- Drives the dart of a toy gun. The child pushes a dart in from the front, which moves this piece back until a hook holds it.
- Datum: the barrel's axis and its front stop, with distances to the rear.
- Barrel: the bore widens from 9.3 mm across at 0 to 10.2 mm at 43. A slot 2.3 mm wide is open along the top from 17 to the rear.
- Stroke 20 mm, and 1.5 mm more to a rear stop at 41.8.
- Hook: its catching face is at 37.5 and its underside 6.2 mm above the axis. From 36.5 forward its underside slopes up, to 8.9 mm at 32.5. It lifts if something ramps it up. Above the slot there is room up to 8.9 mm from the axis.
- Spring: 6 mm outside, pushing forward with 0.7 N at rest and 5.4 N when caught.
- Dart tail: a cross of 1 mm fins, 4.4 mm across. Round rods of 1.2 to 1.7 mm can also enter, along the axis, and thinner ones anywhere in the barrel's cross, up to 2.35 mm from the axis. The cross's lower arm has a slit 1.1 mm wide on each side, through which a slanting 0.5 mm rod can land 3 mm from the axis. None of them must push this piece back.
- 100,000 a year, unlubricated.

The rod rule shapes the front. Its face is a ring with a 2.8 mm hole, which opens forward in a 45 degree funnel to 5.2 mm across. The dart's four fins, whose chamfered ends are 4.1 mm across, bear on the funnel 0.55 mm behind the front and keep the dart central, while a 1.7 mm rod slips through. At the rear stop the dart needs 21.5 + 0.55 mm and the 10.8 mm of the barrel's cross, or 32.9 mm of its 34 mm tail.

With a straight hole, a rod under 1.2 mm, such as a needle or a thin nail, would not be kept off: in an arm of the cross it reaches up to 0.95 mm past the hole's edge, and could cock the gun and be shot. The funnel turns such a rod in to the hole. With this piece 0.2 mm off centre it still covers 2.6 - 0.2 = 2.4 mm from the axis, and the arms reach 2.35 mm. Around it, a flat ring 0.7 mm wide meets the front stop, which is 6.6 mm across.

A slanting 0.5 mm rod can still land outside the funnel through the barrel's slits. The barrel's designer is asked to narrow these from 1.1 to 0.4 mm, and to put a stop 0.4 mm behind the springy finger between them, which a rod could else press aside; a dart moves it 0.35 mm. A thinner wire can still get through the slits, a slanting rod may catch the funnel's rim while this piece lies off centre, and a sharp point may still dig in. There the need stays missed, so the toy must also carry a warning to fire only its own darts.

The body is a hollow cylinder 20.3 mm long, since 41.8 less the stroke of 21.5 leaves just that. It tapers from 9.3 to about 8.9 mm across, like the bore, and has about 0.2 mm of play a side at rest. The spring sits inside and presses on the back of the 1.6 mm face.

A tooth 2 mm wide runs in the slot. Its rear is a ramp from 6.4 to 7.7 mm above the axis, which meets the hook's slope and lifts the hook on the way back. Its front face catches the hook over 1.5 mm of height, from 6.2 to 7.7 mm. At the root, 5.4 N on 2 x 2.8 mm is only 1 MPa of shear.

Acetal slides dry and takes the knock at the front stop. It is injection moulded, with the core forming the bore and the ramp.

The model, in build123d:

```python
"""Plunger. Its face is a ring with a funnel that the dart's fins push on: a rod of 1.2 to 1.7 mm on the axis goes through it, and can't cock it. A thinner one beside the axis is turned in to the hole.

Z = 0 is its rear end and Z points to the muzzle: at rest its front end, Z = 20.3, lies on the barrel's front stop. The tooth is on +Y, the top."""

import math
from build123d import *

BARREL = 6.5
BARREL_BORE = 4.7
PLUNGER_HOLE = 2.8
PLUNGER_FUNNEL = 5.2  # the hole's width at the front, wider than the barrel's cross
PLUNGER_LENGTH = 20.3
TOOTH, TOOTH_HIGH, TOOTH_WIDE = 2.8, 7.7, 2


def outline(corners, grow=0.0):
    """The face inside the corners, with its edge moved outward by grow."""
    spots = [Vector(p[0], p[1]) for p in corners]
    way = math.copysign(1, sum(a.cross(b).Z for a, b in zip(spots, spots[1:] + spots[:1])))
    turns, edges = [], []
    for k, p in enumerate(corners):
        a, b = (spots[k] - spots[k - 1]).normalized(), (spots[(k + 1) % len(spots)] - spots[k]).normalized()
        bend = math.atan2(a.cross(b).Z, a.dot(b))
        corner = spots[k] + Vector(a.Y + b.Y, -a.X - b.X) * (way * grow / (1 + math.cos(bend)))
        radius = max(p[2] + grow * math.copysign(1, bend * way), 0.9 if grow else 0) if len(p) > 2 and p[2] else 0
        reach = radius * math.tan(abs(bend) / 2)
        turns.append((corner - a * reach, a, corner + b * reach))
    for (start, heading, end), (following, _, _) in zip(turns, turns[1:] + turns[:1]):
        if (end - start).length > 1e-6:
            edges.append(Edge.make_tangent_arc(start, heading, end))
        if (following - end).length > 1e-6:
            edges.append(Edge.make_line(end, following))
    return Face(Wire(edges))


def turned(corners, grow=0.0):
    """Corners (x, radius) revolved about X; an outline that starts and ends on the axis stays on it when it grows."""
    if grow:
        whole = [*corners[1:-1], *((p[0], -p[1], *p[2:]) for p in reversed(corners[1:-1]))]
        whole[len(whole) // 2:len(whole) // 2] = [corners[-1]]
        face = outline([*whole, corners[0]], grow).split(Plane.XZ, Keep.BOTTOM)
    else:
        face = outline(corners)
    return Solid.revolve(face, 360, Axis.X).rotate(Axis.X, -90)


def upright(corners):
    """Corners (z, radius) revolved about Z."""
    return turned(corners).rotate(Axis.Y, -90)


with BuildPart() as plunger:
    add(upright([(0, 3.4), (0, BARREL_BORE - 0.05), (PLUNGER_LENGTH - 0.4, BARREL_BORE - 0.27), (PLUNGER_LENGTH, BARREL_BORE - 0.7), (PLUNGER_LENGTH, PLUNGER_FUNNEL / 2),
                 (PLUNGER_LENGTH - (PLUNGER_FUNNEL - PLUNGER_HOLE) / 2, PLUNGER_HOLE / 2),  # 45 degrees
                 (PLUNGER_LENGTH - 1.6, PLUNGER_HOLE / 2), (PLUNGER_LENGTH - 1.6, 3.2)]))
    with BuildSketch(Plane.YZ):
        Polygon((4, 0), (BARREL - 0.1, 0), (TOOTH_HIGH, TOOTH - 1), (TOOTH_HIGH, TOOTH), (4, TOOTH), align=None)
    extrude(amount=TOOTH_WIDE / 2, both=True)

result = plunger.part
```
